This is the thigh-side piece of a prosthetic knee, 2,000 a year, used in sweat and rain. Measured from the middle of its top face (x rearward, z up), it takes a socket adapter with a 22 mm spigot, 120 radial teeth at 48 to 58 mm diameter and an M8 bolt from below; at x 14.5, z -21.5 and at x 36.5, z -33 a 10 mm axle, each in two 14 × 10 mm needle cups, the first with a 14 × 3 mm seal and a 20.4 × 1.5 mm friction washer outside each cup and links beyond them, 22 mm from the middle, the second with a 15.8 mm wide central link between 1.5 mm washers and a 20.3 × 1.2 mm cap over each end; a spring bar's anchor, 6 mm wide; two 5 mm rubber plugs as flexion bumpers, which meet the central link's back before the hard stop does; and a cover on two M3 screws. It bears 2,490 N from the socket, 36 mm ahead of the middle and 50 mm to one side, or on the forefoot 2,263 N, 56 mm ahead and 35 mm to the same side, 49 N m from the central link's front face through an 18.5 × 14 mm bumper when straight, and about 10 kN from that link's back, 29 mm from its pivot, when knelt on.

The kneeling load decides the material: 10 kN on a land of about 48 mm² is some 210 MPa, and a heavier fall on one knee could double it, so I forge the head in 7075, mill it all over and anodise it.

A 70 mm plate, 7.5 mm thick, leaves 6 mm outside the toothed ring. Below it, two cheeks 11.5 mm thick hold the second axle's cups, with a 19 mm slot for the central link and its washers. A spur reaches about 4 mm behind the plate's rim to put the land where the link's back arrives.

The bumper's pocket is 4.7 mm deep, with a 3.5 mm lip below it as the hard stop. Between the cheeks the chin drops 4.5 mm to give the socket bolt a seat, 31.2 mm below the top. A groove 1.5 mm deep keeps the bar's anchor from turning on its single screw.

The part in CadQuery (millimetres):

```python
"""Head."""

import math
import cadquery as cq

PIVOT_A = cq.Vector(14.5, -21.5)  # head to side links
PIVOT_D = cq.Vector(36.5, -33)  # head to rear link
SIDE = 21  # half the head's width
SLOT = 9.5  # half the width between its cheeks
BEARING_D = 14
BEARING_SEAT_D = BEARING_D - 0.03  # R7, for a drawn cup in light alloy
RECESS_D, RECESS_DEPTH, RECESS_CHAMFER = 20.6, 0.9, 0.7
FRONT_RECESS_DEPTH = 1.3
NOTCH_D, NOTCH_RADIUS = 3, 11  # for prying a cap out
NOTCH_ANGLE_D = 100
LEAD_IN = 0.3
SLOT_CORNER = 4.2
PLATE_D, PLATE_THICK, PLATE_EDGE = 70, 7.5, 0.6
UNDER_EDGE_FROM = 52  # the lower edge is chamfered from this angle round the front
ADAPTER_SEAT_D, ADAPTER_SEAT_DEPTH = 22, 12
TEETH, TEETH_FROM, TEETH_TO, TOOTH_DEPTH = 120, 24, 29, 0.5
BOSS_R = 14.5  # round pivot D
HEAD_FRONT, HEAD_CHIN_R = -14.3, 15
BACK_SLOPE, BACK_STEP, PROFILE_FILLET, LUG_FILLET = 37.5, 33, 3.2, 5.5
SKIRT_ANGLE, SKIRT_WIDTH = 30, 10  # the cone that runs from the plate's rim onto the back
NOSE_FROM, NOSE_R = 3, 55  # ahead of this x the sides curve in, flush with the kneecap
LUG_HALF, LUG_DROP = 12, 4.5  # between the cheeks the chin lies lower, as a seat for the socket bolt
STOP_TILT = 11  # both stop faces lean by this; their sizes are (out, up) from pivot D
EXTENSION_FACE, EXTENSION_UP, LUG_FOOT, LUG_THICK, LUG_SLOPE = -10.3, -15, -25.5, 7, 35  # the lip under the bumper is the hard stop
BACK_LUG_FACE = -1.3  # the lug on the back, beside the slot
FLEXION_FACE, FLEXION_UP, SLOT_END, SLOT_END_CORNER = -4.1, 17, 12.2, 3.2  # it carries the flexion bumpers, and stays clear of the link
LAND_FACE, LAND_FROM = -3.5, 26  # the hard stop, on a spur behind the plate
SPUR_ANGLE, SPUR_DROP, SPUR_TIP = 19, 1.5, 40  # the spur leaves the rim this far to each side, and stays below the plate's top
BUMPER_LENGTH, BUMPER_WIDTH, BUMPER_THICK, BUMPER_CORNER, BUMPER_ROOT = 18.5, 14, 6, 3.2, 1
PLUG_HOLE_D = 4.7
PLUG_DEPTH = 4
PLUG_SPACING = 13.2
BOLT_HOLE, BOLT_ROOM_D, BOLT_SEAT = 8.5, 13.5, -31.2
KNEECAP_BOTTOM = -55
KNEECAP_SCREW = 3
KNEECAP_SCREW_AT = [(-9, -8.8), (-9, 8.8)]
POST_TOP = -22
POST_SEAT_D = 10
POST_THREAD = 8
REAR_BOSS_R = 9
ANCHOR_FOOT = 3.5
ANCHOR_GROOVE_WIDTH, ANCHOR_GROOVE_DEPTH, ANCHOR_GROOVE_END = 6.2, 1.5, 19.5
ANCHOR_SCREW = 3
ANCHOR_SCREW_UP = 16
ANCHOR_THREAD = 9.5
FAR = 120  # clear of any piece


def polar(radius, angle):
    return cq.Vector(radius * math.cos(math.radians(angle)), radius * math.sin(math.radians(angle)))


def bearing_of(v):
    return math.degrees(math.atan2(v.y, v.x))


def tan(angle):
    return math.tan(math.radians(angle))


def across(p):
    """The point (x, z) of a side view."""
    return cq.Vector(p.x, 0, p.y)


def stop_point(out, up):
    """A point of the head's side view, given along and across the stop faces' normal."""
    return PIVOT_D + polar(out, -STOP_TILT) + polar(up, 90 - STOP_TILT)


def stop_plane(out, up):
    return cq.Plane(across(stop_point(out, up)), xDir=(0, 1, 0), normal=across(polar(1, -STOP_TILT)))


def meet(p, p_angle, q, q_angle):
    """Where two lines of a side view cross."""
    u, v = polar(1, p_angle), polar(1, q_angle)
    return p + u * ((q - p).cross(v).z / u.cross(v).z)


FRONT_FLOOR, REAR_FLOOR = SIDE - FRONT_RECESS_DEPTH, SIDE - RECESS_DEPTH
SKIRT_END = polar(PLATE_D / 2 + SKIRT_WIDTH, SPUR_ANGLE)  # the spur's flank curves about this point
BUMPER_FLOOR = -REAR_BOSS_R - BUMPER_THICK
ANCHOR_FLOOR = FLEXION_FACE - ANCHOR_GROOVE_DEPTH
CHIN_ANGLE = bearing_of(PIVOT_D - PIVOT_A)  # the head's underside runs parallel to its two pivots
CHIN = PIVOT_D + polar(BOSS_R, CHIN_ANGLE - 90)
BACK = PIVOT_D + polar(BOSS_R, 90 - BACK_SLOPE)


def head_profile(lugs=False):
    """The head's side view under the plate: of its cheeks, or with the two stop lugs between them."""
    near = cq.selectors.NearestToPointSelector
    top = cq.Vector(0, -PLATE_THICK)
    chin = CHIN - cq.Vector(0, LUG_DROP if lugs else 0)
    chin_corner = meet(cq.Vector(HEAD_FRONT, 0), 90, chin, CHIN_ANGLE)
    step, step_angle = (stop_point(BACK_LUG_FACE, 0), 90 - STOP_TILT) if lugs else (cq.Vector(BACK_STEP, 0), 90)
    hollow = meet(BACK, -BACK_SLOPE, step, step_angle)
    underside = [CHIN]
    if lugs:
        toe, heel = stop_point(EXTENSION_FACE - LUG_THICK, LUG_FOOT), stop_point(EXTENSION_FACE, LUG_FOOT)
        root = stop_point(EXTENSION_FACE, -math.sqrt(BOSS_R**2 - EXTENSION_FACE**2))
        underside = [meet(chin, CHIN_ANGLE, toe, CHIN_ANGLE - LUG_SLOPE), toe, heel, root]
    points = [BACK, hollow, meet(top, 0, step, step_angle), cq.Vector(HEAD_FRONT, top.y), chin_corner, *underside]
    edges = [cq.Edge.makeLine(p, q) for p, q in zip(points, points[1:])]
    edges.append(cq.Edge.makeThreePointArc(underside[-1], PIVOT_D + cq.Vector(BOSS_R, 0), BACK))
    profile = (
        cq.Sketch()
        .face(cq.Wire.assembleEdges(edges))
        .vertices(near(chin_corner.toTuple()))
        .fillet(HEAD_CHIN_R)
        .reset()
        .vertices(near(hollow.toTuple()))
        .fillet(PROFILE_FILLET)
        .reset()
    )
    if lugs:
        ends = near(underside[0].toTuple()) + near(underside[-1].toTuple())
        profile = profile.vertices(ends).fillet(LUG_FILLET).reset()
    return profile


def head_plan():
    """The head seen from below, without the plate."""
    rear = PIVOT_D.x + BOSS_R + 1
    corner = SIDE - NOSE_R + math.sqrt(NOSE_R**2 - (NOSE_FROM - HEAD_FRONT) ** 2)
    return (
        cq.Workplane("XY")
        .moveTo(HEAD_FRONT, corner)
        .radiusArc((NOSE_FROM, SIDE), NOSE_R)
        .lineTo(rear, SIDE)
        .lineTo(rear, -SIDE)
        .lineTo(NOSE_FROM, -SIDE)
        .radiusArc((HEAD_FRONT, -corner), NOSE_R)
        .close()
    )


def spur_plan():
    """The spur behind the plate, with stock on its land."""
    root = polar(PLATE_D / 2, SPUR_ANGLE)
    tip = SKIRT_END.y - math.sqrt(SKIRT_WIDTH**2 - (SKIRT_END.x - SPUR_TIP) ** 2)
    return (
        cq.Workplane("XY", origin=(0, 0, -PLATE_THICK))
        .moveTo(root.x, root.y)
        .radiusArc((SPUR_TIP, tip), -SKIRT_WIDTH)
        .lineTo(SPUR_TIP, -tip)
        .radiusArc((root.x, -root.y), -SKIRT_WIDTH)
        .threePointArc((-PLATE_D / 2, 0), (root.x, root.y))
        .close()
    )


def skirt_room():
    """What lies over the skirt, which runs out on each side of the spur."""
    rim, depth = PLATE_D / 2, SKIRT_WIDTH * tan(SKIRT_ANGLE)
    room = (
        cq.Workplane("XZ")
        .polyline([(rim, -PLATE_THICK), (rim + SKIRT_WIDTH, -PLATE_THICK - depth), (rim + 2 * SKIRT_WIDTH, -PLATE_THICK)])
        .close()
        .revolve(90 - SPUR_ANGLE, (0, 0, 0), (0, 1, 0))
        .rotate((0, 0, 0), (0, 0, 1), SPUR_ANGLE)
    )
    end = (
        cq.Workplane("XZ")
        .polyline([(0, -PLATE_THICK - depth), (SKIRT_WIDTH, -PLATE_THICK), (0, -PLATE_THICK)])
        .close()
        .revolve(180, (0, 0, 0), (0, 1, 0))
        .rotate((0, 0, 0), (0, 0, 1), SPUR_ANGLE + 180)
        .translate(SKIRT_END)
    )
    return room.union(end).mirror("XZ", union=True)


def pivot_room(at, floor, notch_angle=None):
    """What a pivot takes out of the head: the bearing bore, a recess at each end and the pry notches."""
    bore, recess = BEARING_SEAT_D / 2, RECESS_D / 2
    room = (
        cq.Workplane("XY", origin=across(at).toTuple())
        .polyline([
            (0, 0),
            (bore, 0),
            (bore, floor - LEAD_IN),
            (bore + LEAD_IN, floor),
            (recess, floor),
            (recess, SIDE - RECESS_CHAMFER),
            (recess + RECESS_CHAMFER + 0.1, SIDE + 0.1),
            (0, SIDE + 0.1),
        ])
        .close()
        .revolve(360, (0, 0, 0), (0, 1, 0))
    )
    if notch_angle:
        notch = at + polar(NOTCH_RADIUS, notch_angle)
        room = room.union(
            cq.Workplane("XZ", origin=(0, floor, 0)).moveTo(notch.x, notch.y).circle(NOTCH_D / 2).extrude(-2 * RECESS_DEPTH)
        )
    return room.mirror("XZ", union=True)


def tooth_gap():
    """One radial vee of the toothed ring."""
    half = TOOTH_DEPTH + 0.05
    gap = (
        cq.Workplane("YZ", origin=(TEETH_FROM, 0, 0))
        .polyline([(0, -TOOTH_DEPTH), (half, 0.05), (-half, 0.05)])
        .close()
        .extrude(TEETH_TO - TEETH_FROM)
    )
    for x, y in ((TEETH_FROM, half), (TEETH_TO, -half)):  # half a cone at each end
        gap = gap.union(
            cq.Workplane("YZ", origin=(x, 0, 0))
            .polyline([(0, -TOOTH_DEPTH), (y, 0.05), (0, 0.05)])
            .close()
            .revolve(180, (0, 0, 0), (0, 1, 0))
        )
    return gap


def bumper_pocket():
    return (
        cq.Workplane("XY")
        .rect(BUMPER_LENGTH, BUMPER_WIDTH)
        .extrude(BUMPER_THICK)
        .edges("|Z")
        .fillet(BUMPER_CORNER)
        .faces("<Z")
        .edges()
        .fillet(BUMPER_ROOT)
    )


def rounded(width, height, corner):
    return cq.Sketch().rect(width, height).vertices().fillet(corner).reset()


def make_head():
    rim, below = PLATE_D / 2, -KNEECAP_BOTTOM
    head = (
        cq.Workplane("XZ")
        .placeSketch(head_profile())
        .extrude(SIDE, both=True)
        .union(cq.Workplane("XZ").placeSketch(head_profile(lugs=True)).extrude(LUG_HALF, both=True))
        .intersect(head_plan().extrude(-FAR))
        .cut(skirt_room())
        .union(spur_plan().extrude(PLATE_THICK - SPUR_DROP))
        .union(cq.Workplane("XY").circle(rim).extrude(-SPUR_DROP))
        .faces(">Z")
        .edges()
        .chamfer(PLATE_EDGE)
    )
    under_edge = (
        cq.Workplane("XZ")
        .moveTo(rim, -PLATE_THICK)
        .polygon(4, 2 * PLATE_EDGE)
        .revolve(360 - 2 * UNDER_EDGE_FROM, (0, 0, 0), (0, 1, 0))
        .rotate((0, 0, 0), (0, 0, 1), UNDER_EDGE_FROM)
    )
    head = (
        head.cut(under_edge)
        .faces(">Z")
        .workplane(origin=(0, 0, 0))
        .cboreHole(BOLT_HOLE, ADAPTER_SEAT_D, ADAPTER_SEAT_DEPTH, below)
        .faces(">Z")
        .edges(cq.selectors.RadiusNthSelector(0))
        .chamfer(LEAD_IN)
        .cut(cq.Workplane("XY", origin=(0, 0, BOLT_SEAT)).circle(BOLT_ROOM_D / 2).extrude(-below))
    )

    # slot for the rear link
    head = head.cut(
        cq.Workplane(stop_plane(EXTENSION_FACE, SLOT_END - below / 2))
        .placeSketch(rounded(2 * SLOT, below, SLOT_END_CORNER))
        .extrude(2 * BOSS_R)
    )
    # the land, and the clear face below it
    head = head.cut(cq.Workplane(stop_plane(LAND_FACE, LAND_FROM)).rect(2 * SLOT, 2 * BOSS_R).extrude(2 * BOSS_R))
    head = head.cut(
        cq.Workplane(stop_plane(FLEXION_FACE, LAND_FROM / 2))
        .placeSketch(rounded(2 * SLOT, LAND_FROM, SLOT_CORNER))
        .extrude(2 * BOSS_R)
    )
    head = head.cut(bumper_pocket().val().moved(stop_plane(BUMPER_FLOOR, EXTENSION_UP).location))
    # flexion bumpers
    head = head.cut(
        cq.Workplane(stop_plane(FLEXION_FACE, FLEXION_UP))
        .rarray(PLUG_SPACING, 1, 2, 1)
        .circle(PLUG_HOLE_D / 2)
        .extrude(-PLUG_DEPTH)
    )
    # groove and thread for the bar's anchor
    head = head.cut(
        cq.Workplane(stop_plane(ANCHOR_FLOOR, ANCHOR_GROOVE_END / 2))
        .slot2D(ANCHOR_GROOVE_END + ANCHOR_GROOVE_WIDTH, ANCHOR_GROOVE_WIDTH, 90)
        .extrude(ANCHOR_FOOT)
    )
    head = head.cut(
        cq.Workplane(stop_plane(ANCHOR_FLOOR, ANCHOR_SCREW_UP)).circle(ANCHOR_SCREW / 2).extrude(-ANCHOR_THREAD)
    )
    head = head.cut(pivot_room(PIVOT_A, FRONT_FLOOR)).cut(pivot_room(PIVOT_D, REAR_FLOOR, NOTCH_ANGLE_D))
    # kneecap screws
    posts = cq.Workplane("XY", origin=(0, 0, POST_TOP))
    head = head.cut(posts.pushPoints(KNEECAP_SCREW_AT).circle(POST_SEAT_D / 2).extrude(-below))
    posts = cq.Workplane("XY", origin=(0, 0, POST_TOP))
    head = head.cut(posts.pushPoints(KNEECAP_SCREW_AT).circle(KNEECAP_SCREW / 2).extrude(POST_THREAD))

    gap = tooth_gap()
    gaps = [gap.rotate((0, 0, 0), (0, 0, 1), i * 360 / TEETH).val() for i in range(TEETH)]
    return head.cut(cq.Compound.makeCompound(gaps))


result = make_head()
```
